This piece opens and shuts two smoke ports above a stove's baffle. It is screwed to a 12 mm stainless cross rod that a weighted lever turns. We build 2,000 a year.

Measure from the rod's axis and the stove's middle.
- M6 threads in the rod at x = ±55. With the ports shut, the threads lean 7 degrees forward.
- Ports 102 mm wide, centred on x = ±153, from 26 to 76 mm ahead of the axis. Their sealing face lies 20.3 mm below the axis directly under it and rises 3 degrees toward the front.
- Behind: an air channel whose top is 19 mm below the axis, from 53 to 91 mm back. It can serve as the open stop.
- Above: a board 39 mm over the axis.
- Left wall inside at x = -265. A pin outside that wall holds the rod, so everything grows to the right, by about 5 mm.

The ports should open by at least 30 degrees. A dropped lever gives up to 18 N m. Hot flue gas all round.

One sheet and one bar do the whole job. The sheet is 3 mm stainless 304, laser cut and bent, and the bar stiffens it. A 33 mm wide spine lies on the rod under two M6 screws. Two flaps step down in front of it, and two 40 mm tails reach back.

Each flap is 122 mm wide and laps its port by 10 mm a side, so 5 mm of growth never uncovers it. The tails meet the channel 64 mm behind the axis after a swing of 35 degrees. At that angle the flaps' tips pass 3 mm under the board, so there is no room for more.

The spine's left end stops 1.5 mm short of the wall and, with the rod's pin, locates the assembly.

The spine is the weak section. Half of 18 N m, twisting 33 x 3 mm, gives 3 x 9,000 / (33 x 3²) = 91 MPa in shear. Growth of 5 mm means some 500 °C, where 304 yields at about 100 MPa, or 58 in shear, so the sheet alone would stay twisted. A 33 x 5 mm bar, also of 304, is therefore welded along both edges on top of the spine, from x = -173 to 173, the tails' outer edges. Even alone, the bar would see only 3 x 9,000 / (33 x 5²) = 33 MPa. The screws pass through bar and spine, 8 mm in all, so they are M6 x 16 and still reach 7 mm into the rod with a lock washer under the head. The sheet's own give will soften the knock, but this must be tested hot.

CAD program (OpenSCAD, mm):

```openscad
// Damper. The origin is on the rod's axis at the stove's middle; y points to the rear, and z along
// the rod's threads, which lean 7 degrees forward with the ports shut.

$fn = 96;
eps = 0.01;

PLATE = 5;
DUCT = 3;
HALF = 270;
INSIDE = HALF - PLATE;
VENT_PITCH = 26.7;
VENT_Y = 59;
M6_CLEAR = 6.6;
BOX_H = 76;
CHANNEL_Z = 391;
TUBE_D = 25.4;
TUBE_FIRST = [171, 407.5];
SLOPE = 3;
BAFFLE_HALF = 225.5;
SEAT_W = 145;
SEAT_T = 24;
ROD_D = 12;
ROD_Y = VENT_Y + 16 * VENT_PITCH;
ROD_Z = 448;
ROD_TILT = 7;
DAMPER_SCREWS = [-55, 55];
DAMPER_SWING = 35;
FLAP_X = BAFFLE_HALF - SEAT_W / 2;
FLAP_W = 122;
FLAP_L = 81;
WEB_Y = -14;
SPINE_FRONT = -7.5;
SPINE_W = 33;
SPINE_ENDS = [1.5 - INSIDE, FLAP_X + FLAP_W / 2];
TAIL_W = 40;
TAIL_KNEE = 34;
TAIL_BEND = 13;
BAR_T = 5;
BAR_HALF = FLAP_X + TAIL_W / 2;  // the bar ends at the tails' outer edges

function heading(a, b) = atan2(b.y - a.y, b.x - a.x);
function left(angle) = [-sin(angle), cos(angle)];

// Points of the rounded mid-line, each with its heading
function mid_line(radius, corners) = let (last = len(corners) - 1) [
    [corners[0], heading(corners[0], corners[1])],
    for (i = [1 : 1 : last - 1])
        let (
            u = heading(corners[i - 1], corners[i]),
            v = heading(corners[i], corners[i + 1]),
            turn = (v - u) / 2,
            r = sign(turn) * radius,
            centre = corners[i] + left(u + turn) * r / cos(turn),
            steps = ceil(abs(v - u) * $fn / 360)
        )
        for (k = [0 : steps])
            let (angle = u + (v - u) * k / steps)
            [centre - r * left(angle), angle],
    [corners[last], heading(corners[last - 1], corners[last])]
];

// Sheet of thickness t folded along a mid-line, with inside radii of one thickness.
module section(t, corners) {
    line = mid_line(1.5 * t, corners);
    // Up one side of the sheet, across its end and back down the other side
    polygon(concat(
        [for (p = line) p[0] + left(p[1]) * t / 2],
        [for (i = [len(line) - 1 : -1 : 0]) line[i][0] - left(line[i][1]) * t / 2]
    ));
}

// A spine on the rod, two flaps that lie on the ports' sealing face, and two tails that meet the air channel behind when it is open
tilt = ROD_TILT;
tip = DAMPER_SWING - ROD_TILT;
spine = (ROD_D + DUCT) / 2;
lean = tip - TAIL_BEND;
seat = TUBE_FIRST[1] - (ROD_Y - TUBE_FIRST[0]) * tan(SLOPE)
    + (TUBE_D / 2 + SEAT_T + DUCT / 2) / cos(SLOPE) - ROD_Z;
flap_upright = [
    for (y = [-FLAP_L, WEB_Y]) [y, seat - y * tan(SLOPE)],
    [WEB_Y, spine / cos(tilt) + WEB_Y * tan(tilt)]
];
flap = [
    for (p = flap_upright)
        [p.x * cos(tilt) + p.y * sin(tilt), p.y * cos(tilt) - p.x * sin(tilt)]
];
tail = (ROD_Z - CHANNEL_Z - BOX_H / 2 + spine * cos(tip) - TAIL_KNEE * sin(tip)
    - DUCT / 2 * cos(lean)) / sin(lean);
knee = [TAIL_KNEE, spine];
tail_end = knee + tail * [cos(TAIL_BEND), sin(TAIL_BEND)];

module flap_sheet() {
    rotate([90, 0, 90])
        linear_extrude(FLAP_W, center = true)
            section(DUCT, concat(flap, [[0, spine]]));
}

module tail_sheet() {
    rotate([90, 0, 90])
        linear_extrude(TAIL_W, center = true)
            section(DUCT, [[0, spine], knee, tail_end]);
}

// Welded on top of the spine, which alone would stay twisted after the lever drops
module bar() {
    translate([-BAR_HALF, SPINE_FRONT, spine])
        cube([2 * BAR_HALF, SPINE_W, DUCT / 2 + BAR_T]);
}

module damper() {
    difference() {
        union() {
            translate([SPINE_ENDS[0], SPINE_FRONT, spine - DUCT / 2])
                cube([SPINE_ENDS[1] - SPINE_ENDS[0], SPINE_W, DUCT]);
            bar();
        }
        for (x = DAMPER_SCREWS)
            translate([x, 0, spine - DUCT / 2 - eps])
                cylinder(d = M6_CLEAR, h = DUCT + BAR_T + 2 * eps);
    }
    for (x = [-FLAP_X, FLAP_X])
        translate([x, 0, 0]) {
            flap_sheet();
            tail_sheet();
        }
}

damper();
```
